- Closes the pocket of the elevator servo in a drone's tailplane and shields its arm from rain and grass. One each, 2,000 a year.
- Datum: the rear edge of a flat seat on the tailplane, in line with the outer face of the servo's arm; x forward, y outboard, z up.
- Seat: x = 0 to 62, y = -48.3 to 13.3. It is a shallow recess that runs out toward the front; at x = 62 the seat stands 1 mm above the tailplane's skin.
- Pocket opening: x = 6 to 48, y = -32 to 6.
- Servo axis: x = 33, z = -7.5. The arm stands up through the seat; its pushrod hole is at 16 mm radius and swings forward to x = 43.
- Pushrod: 2 mm wire with a collar, y = -6 to 5, leaving rearward 5 to 8 mm above the seat. The collar's screw reaches z = 12.5.
- It must peel off when the servo is changed.
- Airflow comes from the front.

This is a lid with one bump, in the open air and under almost no load. ASA sheet stands sunlight and is easily vacuum formed, so I use it at 0.6 mm.

The flat part is 62 x 61 mm. Beside the pocket and the blister it leaves land for double-sided tape, 4.5 mm wide outboard and 16 mm inboard, which holds the cover and still lets it peel off. The front edge stands 1.6 mm above the tailplane's skin, in the airflow, so the tape must also run along it without a gap, or air and rain get under the cover. There the land is 14 mm wide inboard of the blister and 3 mm ahead of its nose.

The blister is 17 mm wide at most, with room inside for the wire on one side of the arm and the collar on the other. It rises to 20 mm at x = 42 and clears the collar's screw. Ahead of that it slopes down to a rounded nose at x = 59, so air and rain slide over it.

The rear is open. The pushrod leaves there without a slot to rub on, and the opening faces away from the airflow. It costs no extra operation: the blister is formed longer than needed, and the cut along the rear edge opens it.

CAD program (CadQuery, mm):

```python
"""Tail servo cover."""

import math
import cadquery as cq

DRAFT = math.tan(math.radians(3))
COVER_LENGTH, COVER_IN, COVER_OUT, COVER_WALL = 62, 48, 13, 0.6
TAIL_BLISTER = ((-8, 8, 12, 3.5), (20, 8.5, 16, 3.5), (42, 8.5, 20, 3.5), (52, 8, 18, 3), (57, 6, 10, 2.5), (59, 4, 3, 2.5))


def smooth(rows, count=40):
    """Rows at even steps, on curves that pass through the given ones and never overshoot them."""
    steps = [math.hypot(b[0] - a[0], max(abs(b[1] - a[1]), abs(b[2] - a[2]))) for a, b in zip(rows, rows[1:])]
    rates = [[(v - u) / h for u, v in zip(a, b)] for a, b, h in zip(rows, rows[1:], steps)]
    slopes = [rates[0], *([2 * p * q / (p + q) if p * q > 0 else 0 for p, q in zip(a, b)] for a, b in zip(rates, rates[1:])), rates[-1]]
    out = []
    for i in range(count):
        s, k = i * sum(steps) / (count - 1), 0
        while k < len(steps) - 1 and s > steps[k]:
            s, k = s - steps[k], k + 1
        t, h = s / steps[k], steps[k]
        out.append(tuple((1 + 2 * t) * (1 - t) ** 2 * a + t * (1 - t) ** 2 * h * p + t * t * (3 - 2 * t) * b + t * t * (t - 1) * h * q
                         for a, b, p, q in zip(rows[k], rows[k + 1], slopes[k], slopes[k + 1])))
    return out


def row_at(rows, x):
    k = min(max(sum(r[0] <= x for r in rows), 1), len(rows) - 1)
    t = (x - rows[k - 1][0]) / (rows[k][0] - rows[k - 1][0])
    return tuple(a + (b - a) * t for a, b in zip(rows[k - 1], rows[k]))


def inset(rows, wall):
    """The rows of the surface that lies one wall further in."""
    plan, crown = [], []
    for k, (x, half, z, n) in enumerate(rows):
        a, b = rows[max(k - 1, 0)], rows[min(k + 1, len(rows) - 1)]
        side, top = math.atan2(b[1] - a[1], b[0] - a[0]), math.atan2(b[2] - a[2], b[0] - a[0])
        plan.append((x + wall * math.sin(side), half - wall * math.cos(side), n))
        crown.append((x + wall * math.sin(top), z - wall * math.cos(top)))
    return [(x, half, row_at(crown, x)[1], n) for x, half, n in plan]


def section(x, half, z, n, skirt):
    """Half a superellipse from level 0 to z, leaning in by the draft, with straight sides on to the level skirt."""
    fine = []
    lean = min(DRAFT * z, half / 3)
    for k in range(401):
        rise, out = math.sin(k * math.pi / 400) ** (2 / n) if 0 < k < 400 else 0, math.cos(k * math.pi / 400)
        fine.append(cq.Vector(x, (half - lean * rise) * math.copysign(abs(out) ** (2 / n), out), z * rise))
    run = [0]
    for a, b in zip(fine, fine[1:]):
        run.append(run[-1] + (b - a).Length)
    points = [fine[0]]
    for k in range(1, 14):
        s = run[-1] * k / 14
        i = sum(r <= s for r in run) - 1
        points.append(fine[i] + (fine[i + 1] - fine[i]) * ((s - run[i]) / (run[i + 1] - run[i])))
    points.append(fine[-1])
    ways = [cq.Vector(0, -lean, way * z).normalized() * (run[-1] / 14) for way in (1, -1)]
    hem = half + DRAFT * abs(skirt)
    corners = [fine[-1], cq.Vector(x, -hem, skirt), cq.Vector(x, hem, skirt), fine[0]]
    return cq.Wire.assembleEdges([
        cq.Edge.makeSpline(points, tangents=ways, parameters=list(range(15)), scale=False),
        *(cq.Edge.makeLine(a, b) for a, b in zip(corners, corners[1:])),
    ])


def skin(rows, wall, skirt, count=40):
    """The solid inside a skin, or inside its wall."""
    fine = smooth(rows, count)
    solid = cq.Solid.makeLoft([section(*r, skirt) for r in (inset(fine, wall) if wall else fine)])
    return cq.Workplane(obj=solid)


blister = TAIL_BLISTER

result = (
    cq.Workplane("XY", origin=(0, -COVER_IN, 0))
    .box(COVER_LENGTH, COVER_IN + COVER_OUT, COVER_WALL, centered=False)
    .union(skin(blister, 0, -1, 16))
    .intersect(cq.Workplane("XY").box(COVER_LENGTH, 120, 30, centered=(False, True, False)))
    .cut(skin(blister, COVER_WALL, -2, 16))
)
```
